The motor for a robot's last wrist axis sits at the elbow, and this part takes its drive half a metre forward, inside another rotating shaft.

Along the axis, from the rear face of the rear bearing:
- 0 to 8 mm: ball bearing, 10 mm bore.
- 8 to 35: driven gear with hub, 10 mm bore, keyway for a 3 x 3 x 8 key.
- 37 to 516: the surrounding shaft, 14.2 mm bore, turning at another speed. In its first 3 mm sits a lip seal for a 12 mm journal.
- 518 to 529: driving gear, 10 mm bore, same key.
- 529 to 537: second ball bearing, 10 mm bore.

Peak torque is 5.5 Nm, and speed up to 1,000 rpm when all wrist axes move. One turn of the tool takes 7.3 turns here. Output: 1,500 a year.

Twist matters more than strength, so the long middle should be as thick as the surrounding bore allows. Drawn 42CrMo4 bar of 12.7 mm leaves 0.76 mm all round and needs no turning there. At 5.5 Nm its 483 mm twist by 0.75°, which is 0.1° at the tool.

Both ends are turned and ground to 10.01 mm, a light press fit for gears and bearings; the steps up to 12 and 12.7 mm are the gears' shoulders. Torsion in the 10 mm ends is 16 x 5,500 / (π x 10³) = 28 MPa, before the notch of the keyway. In front of the rear gear, 8 mm is ground to 12 mm for the seal's lip.

Between bearings 529 mm apart the bar's first bending frequency is about 90 Hz, or 5,500 rpm, so it will not whip at 1,000. Each gear has a keyseat 3 mm wide and 1.8 deep.

The model, in CadQuery:

```python
"""Centre shaft, drawn along z from rear to front; the rear face of the rear bearing lies at z = 108."""

import cadquery as cq

LEAD = 0.3
SEAT = 0.01
KEY_WIDTH, KEY_SUNK, KEY_LENGTH = 3, 1.8, 8  # DIN 6885
BEARING_BORE, BEARING_WIDTH = 10, 8
CENTRE_SEAL_BORE = 12

PLATE_X = 104
PLATE_THICK = 12
GEAR_WIDTH = 10
PLANE_6 = 133
PLANE_5 = 148
JOINT_X = 636
FRONT_PLANE_6 = 626
HOLLOW_END = PLANE_5 - 3
PLATE_FRONT = PLATE_X + PLATE_THICK
CENTRE_D = 12.7

REAR = PLATE_FRONT - BEARING_WIDTH
GEAR_END = PLANE_6 + GEAR_WIDTH
SEAL_END = HOLLOW_END + 6
FRONT = JOINT_X + 1 + BEARING_WIDTH

seat_r = (BEARING_BORE + SEAT) / 2
seal_r = CENTRE_SEAL_BORE / 2
centre_r = CENTRE_D / 2

shaft = (
    cq.Workplane("XZ")
    .polyline([
        (0, REAR),
        (seat_r - LEAD, REAR),
        (seat_r, REAR + LEAD),
        (seat_r, GEAR_END),
        (seal_r - LEAD, GEAR_END),
        (seal_r, GEAR_END + LEAD),
        (seal_r, SEAL_END),
        (centre_r, SEAL_END),
        (centre_r, FRONT_PLANE_6 - LEAD),
        (centre_r - LEAD, FRONT_PLANE_6),
        (seat_r, FRONT_PLANE_6),
        (seat_r, FRONT - LEAD),
        (seat_r - LEAD, FRONT),
        (0, FRONT),
    ])
    .close()
    .revolve(360, (0, 0, 0), (0, 1, 0))
)

keyseats = (
    cq.Workplane("YZ", origin=(BEARING_BORE / 2 - KEY_SUNK, 0, 0))
    .pushPoints([(0, PLANE_6 + 3), (0, FRONT_PLANE_6 + 5.5)])
    .slot2D(KEY_LENGTH, KEY_WIDTH, 90)
    .extrude(KEY_SUNK + 1)
)

result = shaft.cut(keyseats)
```
